Base of a welded pedestal that carries a turning head on a grinding machine's table. 50 a year.

Datum: the middle of the front pair of table threads, x across, y to the rear.

- Table threads: M8 at x ±32, y 0 and 82. The screws are M8 × 25 on 1.6 mm washers and need at least 10 mm in the table.
- On top stand an upright plate, 90 wide, from y 41 to 51; a 50 wide channel from y 20 to 41; and a 15 wide rib from y −20 to 20.
- The head has a mass of 13.5 kg. It holds 5 kg of work 243 mm ahead of the datum and turns with 11 N m, 250 mm above the table.
- A 27 mm grommet in the table at x 78, y 50 stays free.
- After alignment the position must be fixed for good. The table can be worked only from above. Over y 75 to 103 a round housing covers x ±32; up to y 75 a wider plate stands overhead.
- The foot must not rock on the table.

The foot has to sit flat after welding and allow drilling from above once it is aligned. It is laser-cut from S235 plate, which welds well, and its sole is milled after welding.

At 13 mm thick, with the washer, the M8 × 25 screws reach 10.4 mm into the table. The plan is 90 × 127 mm, as wide as the upright. A 44 × 80 mm relief, 4 mm deep, keeps the middle of the sole off the table, so the foot bears along its two rows of screws and cannot rock on a high centre.

The rear is forked by a slot 44 wide and 30 deep, which leaves two ears 23 mm wide. Each ear holds a rear screw and a 6 mm dowel hole at x ±37, y 98. That is outside the housing's ±32 and behind the plate overhead, so a long drill and reamer pass straight down into the table. The holes are 0.02 under size to grip the dowels.

CAD program (FreeCAD, mm):

```python
"""Pedestal foot. Its front edge is at y = 0, 20 ahead of the brief's datum, and its sole at z = 0.

FOOT_Y, FOOT_SCREW_YS and FOOT_DOWEL_Y are places in the whole machine, where the datum is at y = 193.
"""

import FreeCAD as App
import Part
from FreeCAD import Vector

CLEAR = {3: 3.4, 4: 4.5, 5: 5.5, 6: 6.6, 8: 9, 10: 11}
PRESS = 0.02  # the seat of a pressed dowel is this much under size
LAP_DOWEL_D = 6
PEDESTAL_WIDTH, FOOT_Y, FOOT_THICK = 90, 173, 13
FOOT_LENGTH, FORK_WIDTH, FORK_LENGTH, FORK_RADIUS = 127, 44, 30, 9  # it ends in two ears
SOLE_RELIEF_LENGTH, SOLE_RELIEF_DEPTH = 80, 4  # the sole bears along its two rows of screws
FOOT_SCREW_X, FOOT_SCREW_YS = 32, (193, 275)
FOOT_DOWEL_X = 37
FOOT_DOWEL_Y = 291
FOOT_SCREWS = [(side * FOOT_SCREW_X, y - FOOT_Y) for y in FOOT_SCREW_YS for side in (-1, 1)]
FOOT_DOWELS = [(side * FOOT_DOWEL_X, FOOT_DOWEL_Y - FOOT_Y) for side in (-1, 1)]
SOLE_RELIEF_AT = (FOOT_LENGTH - FORK_LENGTH) / 2


def rounded_block(length, height, y):
    """A block as wide as the fork, with rounded upright edges, centred on (0, y) and standing on z = 0."""
    block = Part.makeBox(FORK_WIDTH, length, height, Vector(-FORK_WIDTH / 2, y - length / 2, 0))
    upright = [e for e in block.Edges if e.BoundBox.ZLength > height / 2]
    return block.makeFillet(FORK_RADIUS, upright)


def hole(x, y, radius):
    return Part.makeCylinder(radius, FOOT_THICK + 2, Vector(x, y, -1))


foot = Part.makeBox(PEDESTAL_WIDTH, FOOT_LENGTH, FOOT_THICK, Vector(-PEDESTAL_WIDTH / 2, 0, 0))
foot = foot.cut(rounded_block(2 * FORK_LENGTH, FOOT_THICK, FOOT_LENGTH))
foot = foot.cut(rounded_block(SOLE_RELIEF_LENGTH, SOLE_RELIEF_DEPTH, SOLE_RELIEF_AT))
for x, y in FOOT_SCREWS:
    foot = foot.cut(hole(x, y, CLEAR[8] / 2))
for x, y in FOOT_DOWELS:
    foot = foot.cut(hole(x, y, (LAP_DOWEL_D - PRESS) / 2))

result = foot
Part.show(result)
```
